A granulator's lid ends at the top in a flange for a 116 kg hopper, up to 1.1 m tall, and this piece forms one long side of it; there are two per machine, 50 a year. Measured from the middle of the feed opening, the hopper's bolts are M12, 220 mm out and at 110 and 330 mm to each side; the lid's end plates stand 766 mm apart, a sloping chute wall 13 mm thick meets the piece from below at 233 to 246 mm out, and the hopper's throat needs 180 mm clear. When the lid is tilted 45 degrees the hopper leans on its bolts and pulls one row with about 1 kN.

The hopper is bolted on from above and the chute wall closes the space below, so nuts would be hard to reach. I put the threads in the bar: four M12 holes, tapped right through 32 mm.

The bar is S235 flat, 60 x 32 mm, sawn to 766 mm to fit between the end plates. Centred on the bolt row, it covers 190 to 250 mm from the middle, so it clears the throat by 10 mm and sits over the full thickness of the chute wall, to which it is welded. It overhangs the chute inward, which leaves no ledge facing up for scrap to lie on.

Strength isn't the limit: 1 kN spread over the span bends it with 96 N m at most, which stays under 12 MPa even across a threaded hole. The holes are drilled and tapped after welding, so that the pattern still fits hoppers that already exist.

The model, in FreeCAD:

```python
"""Top bar. The origin is the middle of its underside, on the bolt row, 220 mm out from the middle of the feed opening."""

import FreeCAD as App
import Part
from FreeCAD import Vector

T38 = 38.1
OUTER = 422
FLANGE_X = (-330, -110, 110, 330)
LID_X = OUTER - 1
LID_L = 2 * (LID_X - T38)
TOP_BAR = (60, 32)

thick = TOP_BAR[1]
holes = [Part.makeCylinder(12 / 2, thick, Vector(x, 0, 0)) for x in FLANGE_X]

bar = Part.makeBox(LID_L, TOP_BAR[0], thick, Vector(-LID_L / 2, -TOP_BAR[0] / 2, 0))
result = bar.cut(holes)
Part.show(result)
```
